A robot's shoulder and elbow need a link between them. Each side offers a round sleeve, Ø102.34 and 25 mm long, that reaches into your part and is bonded there. Between a 3 mm land at each end, the sleeve is turned down to Ø102.1 as a bed for the glue. The sleeves' shoulders are Ø108 and stand 432.6 mm apart. Each sleeve has a 4 mm pin hole 12.5 mm from its shoulder, both on the same line, so that the two joints stay in line. A cable collar with a bore of 108 clamps round the outside. Four wires run through the inside with slack.

With 98 N of payload 981 mm from the link's middle, I'd like the tool to sink no more than 0.5 mm through this part's bending. The worst moment is 686 Nm, in a hard stop. It is seen and touched, so it should look clean. 3,000 a year.

Drawn 6061-T6 tube of Ø108 with a 3 mm wall is nearly the finished part, so it is sawn to 432.6 mm and only its ends are machined. With a second moment of area of 1.36 × 10⁶ mm⁴ the payload bends it by 0.44 mrad, which is 0.43 mm at the tool.

Drawn bores aren't round enough for an even glue line. Each end is therefore bored to Ø102.4 for 26 mm, which leaves 0.06 mm on diameter round the sleeve's lands, so that they centre it, and 0.3 mm round the glue bed between them. It takes only 0.2 mm off the wall. A chamfer leads the sleeve in. At the thinned end 686 Nm gives 29 MPa, or some 90 MPa beside a pin hole, still well under yield.

The two 4 mm holes are reamed in one jig, because they set the joints' angle to each other. Anodising gives the clean surface; the pin holes stay bare, since the pins carry the earth.

CAD program (build123d, mm):

```python
"""Upper tube."""

import functools
import math
from dataclasses import dataclass
from typing import NamedTuple
from build123d import *

UPPER_ARM = 612
SHOULDER_OFFSET = 176
PRESS = 0.02
LEAD_IN = 0.5
POURED = 1.2
PITCH = {2.5: 0.45, 3: 0.5, 4: 0.7, 5: 0.8, 6: 1, 8: 1.25}
LIP_OVER = 1.3  # a wrist's lip reaches this far into the skirt of the next housing, and a band as far past its seam
SPIGOT_PAST = 1.5
VEE_H = 2.3
VEE_PILOT = 4.5
BEARING_W = 7
SEAL_W = 4
WAVE_GAP = 0.7
TUBE_HUB_WALL = 3
CARRIER_SPIGOT = 2.5
STAR_T = 2
WASHER_T = 1.6
DISC_SPARE = 0.35
SHIM_T = 0.6
CLIP_CLEAR = 0.5
WIRE_D = {0.75: 1.9, 1.5: 2.4, 2.5: 3, 4: 3.7}  # over the insulation, by mm2: fine-stranded, thin wall, 150 deg C
WIRE_GAP = 0.2
TAIL_STEP = 5.7
BOARD_Z = 25.5
STAR_Z = TAIL_STEP + WASHER_T


class Plug(NamedTuple):
    """A right-angle header with its plug in it. The mouth is at x = 0, and the wires leave along +x."""

    length: float
    width: float
    height: float
    ways: tuple = ()  # y of each pin that goes through the board
    pin_x: float = 0
    pin_d: float = 0
    cup: tuple = (0, 0)  # the solder cups that stand out of the mouth: diameter, length
    travel: float = 0  # to pull the plug


POWER_PLUG = Plug(27, 15.7, 8.4, (3.6, -3.6), -24.5, 2.7, (4.3, 4.5), 7.5)  # XT60: minus, plus
HARNESS_PLUG = Plug(20, 10.2, 5.2, (2.5, -2.5), -18.3, 1.9, (2.4, 2.5), 5.5)  # XT30: plus, minus
LARGE_MOTOR_PLUG = POWER_PLUG._replace(width=20.4, ways=(6, 0, -6))  # MR60
MOTOR_PLUG = HARNESS_PLUG._replace(width=13.6, ways=(3.5, 0, -3.5))  # MR30


@dataclass(frozen=True)
class Size:
    """One of the three joint modules. z runs from the housing's output face toward the cap, +x along its branch."""

    name: str
    r: float  # barrel
    branch_r: float
    branch_z: float
    branch_x: float  # the branch's shoulder
    blend: float
    rim: tuple  # above the branch's axis: far side, middle, branch side
    cap_top: float  # above the branch's axis
    cap_edge: float
    cap_wall: float
    cap_screw_r: float
    cap_angles: tuple
    scallop: tuple  # width, depth
    seam: float  # from a shoulder to the next housing
    lip_d: float
    spigot_d: float
    spigot_bore: float
    seam_screws: tuple  # count, thread, length
    vee: tuple  # of a clamped seam: tip radius; the screws from the axis; their heads, and the mouths over them, from the split
    dowel: tuple  # of a clamped seam: diameter of its head, of its shank, length of each, from the axis
    flange_z: float
    flange_t: float
    gear: int  # catalogue size
    gear_d: float
    spline_d: float
    spline_t: float
    cup_d: float
    race_t: float  # outer ring and brim
    gear_screws: tuple  # count, thread, length, circle, first angle
    flange_screws: tuple  # count, thread, length, circle
    o_rings: tuple  # bores: at the brim, at the circular spline
    floor_t: float
    stator: tuple  # outside, bore, stack, end turns, stack above the front bearing
    bearing: tuple  # number, bore, outside
    wave: tuple  # the wave washer: waves, newtons as fitted
    nose_d: float
    rotor_seat_d: float
    tail_d: float
    tail_flat: float
    shaft_bore: float
    washer_d: float
    disc: tuple  # the brake's spring: outside, thickness, free height, newtons as fitted
    clip: tuple  # DIN 471: groove, thickness, lug, back, hole, clear diameter
    pin_r: float  # the brake's pin from the axis
    tube_d: float
    web_d: float
    tube_bearing: tuple  # number, outside
    set_screw_l: float
    carrier_angle: float
    board_r: float
    board_hole_d: float
    posts: tuple  # under the board, besides the one for the earth
    stage: tuple  # the row of power transistors: from the axis, length, width
    lead: tuple  # where the motor's three wires come up
    motor_wire: float  # mm2
    plugs: tuple  # the supply's toward the tube and toward the branch, and the motor's
    outlet: tuple  # the branch's plug: its heading, its mouth along that and to the left of it, and how far its bus plug stands back
    rating: tuple  # N m rated and peak, degrees a second, peak amperes rms

    seat_r = property(lambda s: (s.bearing[2] + PRESS) / 2)  # H7
    lip_r = property(lambda s: s.lip_d / 2)
    neck_r = property(lambda s: s.vee[0] - VEE_H)
    lip_top = property(lambda s: -s.seam / 2 if s.vee else LIP_OVER)  # here the two sides of a seam bear on each other
    lip_end = property(lambda s: s.branch_x + s.seam + s.lip_top)
    cast_lip_r = property(lambda s: (s.vee[0] if s.vee else s.lip_r) + POURED)
    spigot_end = property(lambda s: s.lip_top - VEE_PILOT if s.vee else -s.seam - SPIGOT_PAST)
    head_z = property(lambda s: s.lip_top + s.flange_screws[1] + 0.4 if s.vee else s.flange_under)  # of the flange's screws
    flange_under = property(lambda s: s.flange_z - s.flange_t)
    race_z = property(lambda s: s.flange_z + s.spline_t + 0.5)
    floor_z = property(lambda s: s.race_z + s.race_t)
    wave_z = property(lambda s: s.flange_z + 1)
    wave_top = property(lambda s: s.wave_z + s.spline_t + 9)
    seal_z = property(lambda s: s.floor_z + 1)
    seal_d = property(lambda s: s.bearing[1] + 7)
    front_z = property(lambda s: s.floor_z + 5.5)
    washer_z = property(lambda s: s.front_z - WAVE_GAP)
    stator_r = property(lambda s: s.stator[0] / 2)
    stack_z = property(lambda s: s.front_z + BEARING_W + s.stator[4])
    stator_top = property(lambda s: s.stack_z + s.stator[2] + s.stator[3])
    sleeve_z = property(lambda s: s.stator_top + 1 + CARRIER_SPIGOT)
    rear_z = property(lambda s: s.sleeve_z - CARRIER_SPIGOT)
    shim_z = property(lambda s: STAR_Z + STAR_T + WASHER_T + s.disc[1] + DISC_SPARE)
    clip_z = property(lambda s: s.shim_z + SHIM_T)
    clip_room_r = property(lambda s: s.clip[5] / 2 + CLIP_CLEAR)
    hub_r = property(lambda s: s.tube_d / 2 + TUBE_HUB_WALL)
    tube_seal_w = property(lambda s: SEAL_W if s.tube_d >= 20 else 3)
    boss_r = property(lambda s: s.stator_r + 5.5)
    encoder_r = property(lambda s: s.washer_d / 2)
    board_z = property(lambda s: s.sleeve_z + BOARD_Z)
    screw_z = property(lambda s: -1.13 * s.seam_screws[1])  # the heads just pass the next housing's skirt
    drop_x = property(lambda s: s.stator_r + (9.2 if s.plugs[1] is POWER_PLUG else 7.5))  # the harness runs down here
    lead_d = property(lambda s: WIRE_D[s.motor_wire])
    lead_w = property(lambda s: 3 * s.lead_d + 4 * WIRE_GAP)  # of the notch that takes the three side by side


LARGE = Size(
    "Large", r=75.5, branch_r=74.7, branch_z=85, branch_x=SHOULDER_OFFSET - 85 - 9.8, blend=14,
    rim=(32, 58, 79), cap_top=87, cap_edge=11, cap_wall=3, cap_screw_r=61, cap_angles=(30, 90, 150, 210, 270, 330), scallop=(9, 8.5), seam=9.8,
    lip_d=145, spigot_d=88, spigot_bore=80, seam_screws=(2, 4, 16), vee=(61, 65.5, 7, 18), dowel=(6, 4, 6.5, 52.5), flange_z=6, flange_t=7,
    gear=32, gear_d=142, spline_d=110, spline_t=14, cup_d=80, race_t=30,
    gear_screws=(12, 5, 40, 132, 22.5), flange_screws=(16, 5, 30, 100), o_rings=(120, 89), floor_t=4.5,
    stator=(115, 70, 26, 7, 8.5), bearing=(6808, 40, 52), wave=(6, 120), nose_d=35, rotor_seat_d=43, tail_d=38, tail_flat=1, shaft_bore=29,
    washer_d=45, disc=(44.5, 0.65, 1.45, 330), clip=(36, 1.75, 5.8, 4.2, 2.5, 50.2), pin_r=32.5,
    tube_d=25, web_d=80, tube_bearing=(6705, 32), set_screw_l=4, carrier_angle=22.5,
    board_r=56, board_hole_d=20, posts=((-36, 36), (-26, -43), (26, -43)), stage=(43, 38, 6.5),
    lead=(-33, -28), motor_wire=2.5, plugs=(POWER_PLUG, POWER_PLUG, LARGE_MOTOR_PLUG), outlet=(0, 44, 0, 3), rating=(275, 330, 120, 20))
ELBOW = Size(
    "Elbow", r=58.5, branch_r=56.2, branch_z=61, branch_x=63, blend=10,
    rim=(10, 38, 60), cap_top=68, cap_edge=9, cap_wall=2.5, cap_screw_r=46.5, cap_angles=(45, 135, 225, 315), scallop=(8, 7.5), seam=9.8,
    lip_d=109, spigot_d=67, spigot_bore=60, seam_screws=(2, 3, 16), vee=(46, 50, 6, 9), dowel=(4, 3, 5.5, 39.5), flange_z=5, flange_t=6,
    gear=25, gear_d=110, spline_d=85, spline_t=10, cup_d=62, race_t=22,
    gear_screws=(12, 4, 30, 102, 22.5), flange_screws=(16, 4, 25, 77), o_rings=(93, 69), floor_t=4,
    stator=(85, 53, 20, 5, 3.5), bearing=(6807, 35, 47), wave=(5, 80), nose_d=28, rotor_seat_d=38, tail_d=32, tail_flat=1, shaft_bore=23,
    washer_d=40, disc=(39.5, 0.5, 1.25, 160), clip=(30.3, 1.5, 5.2, 3.6, 2.5, 43), pin_r=28.5,
    tube_d=20, web_d=60, tube_bearing=(6704, 27), set_screw_l=4, carrier_angle=22.5,
    board_r=47, board_hole_d=14, posts=((-21, 37), (-24.5, -31), (24.5, -31)), stage=(34.5, 38, 6.5),
    lead=(-30, -19.5), motor_wire=1.5, plugs=(HARNESS_PLUG, POWER_PLUG, MOTOR_PLUG), outlet=(-25, 25, 16.5, 4), rating=(140, 150, 180, 14))
UPPER_D = 108
TUBE_WALL = 3
SEAT_WALL = 2.8
SLEEVE_L = 25
TUBE_PIN = (4, 6)


class TubeEnd(NamedTuple):
    size: Size
    tube_d: float
    flare: float  # from the band to the tube
    pin_angle: float = 180  # the cross pins lie on the arm's far side


SHOULDER_FLANGE, UPPER_END = TubeEnd(LARGE, UPPER_D, 10), TubeEnd(ELBOW, UPPER_D, 3)
UPPER_SPAN = UPPER_ARM - LARGE.branch_x - LARGE.seam - ELBOW.branch_x - ELBOW.seam
UPPER_L = UPPER_SPAN - 2 * LIP_OVER - SHOULDER_FLANGE.flare - UPPER_END.flare


def tan(angle):
    return math.tan(math.radians(angle))


def polar(r, angle, z=0.0):
    return Vector(r * math.cos(math.radians(angle)), r * math.sin(math.radians(angle)), z)


def steps(corners):
    """A closed outline as (x, y, radius of the arc that ends there: + turning left, 0 a line).
    A corner is (x, y), (x, y, chamfer) or (x, y, 0, fillet)."""
    out = []
    for before, (x, y, *more), after in zip(corners[-1:] + corners[:-1], corners, corners[1:] + corners[:1]):
        leg, radius = (*more, 0, 0)[:2]
        here = Vector(x, y)
        back, on = ((Vector(*p[:2]) - here).normalized() for p in (before, after))
        if radius:
            leg = radius / tan(back.get_angle(on) / 2)
        if leg:
            a, b = here + back * leg, here + on * leg
            out += [(a.X, a.Y, 0), (b.X, b.Y, math.copysign(radius, on.cross(back).Z))]
        else:
            out.append((x, y, 0))
    return out


def outline(corners, plane=Plane.XZ):
    points = steps(corners)
    with BuildSketch(plane) as sketch:
        with BuildLine():
            for a, b in zip(points[-1:] + points, points):
                if b[2]:
                    RadiusArc(a[:2], b[:2], -b[2])
                elif math.dist(a[:2], b[:2]) > 1e-6:
                    Line(a[:2], b[:2])
        make_face()
    return sketch.sketch


def turned(corners):
    with BuildPart() as piece:
        revolve(outline(corners), Axis.Z)
    return piece.part


class Bore(NamedTuple):
    """A drilled hole. With thread, d is the thread's size and thread its depth."""

    at: Vector
    along: Vector
    d: float
    depth: float
    thread: float = 0
    sink: float = 0
    pitch: float = 0
    reamed: bool = False

    core = property(lambda h: round(h.d - (h.pitch or PITCH[h.d]), 2) if h.thread else h.d)


@functools.cache
def hole_shape(d, core, depth, thread, sink):
    mouth = [(sink / 2 + 1, -1), (d / 2, (sink - d) / 2)] if sink else [(d / 2, -0.5)]
    threaded = [(d / 2, thread), (core / 2, thread)] if thread else []
    return turned([(0, mouth[0][1]), *mouth, *threaded, (core / 2, depth), (0, depth + 0.3 * core)])


def drill(holes):
    """Cuts the holes from the part that is being built."""
    add([Plane(h.at, z_dir=h.along) * hole_shape(h.d, h.core, h.depth, h.thread, h.sink) for h in holes], mode=Mode.SUBTRACT)


def cross_pin_hole(d, angle, z):
    """Its pin clocks the end to the tube, backs up the glue, and carries the earth across it."""
    return Bore(polar(d / 2, angle, z), polar(-1, angle), TUBE_PIN[0], TUBE_PIN[1] + 1.5, reamed=True)


def tube_profile(d, length):
    bore, seat, deep = d / 2 - TUBE_WALL, d / 2 - SEAT_WALL, SLEEVE_L + 1
    return [(bore, deep + 0.5), (seat, deep), (seat, 0, LEAD_IN), (d / 2, 0), (d / 2, length), (seat, length, LEAD_IN), (seat, length - deep), (bore, length - deep - 0.5)]


def tube_holes(d, length):
    return [cross_pin_hole(d, 180, z) for z in (SLEEVE_L / 2, length - SLEEVE_L / 2)]


d = UPPER_D
length = UPPER_L

with BuildPart() as tube:
    revolve(outline(tube_profile(d, length)), Axis.Z)
    drill(tube_holes(d, length))

result = tube.part
```
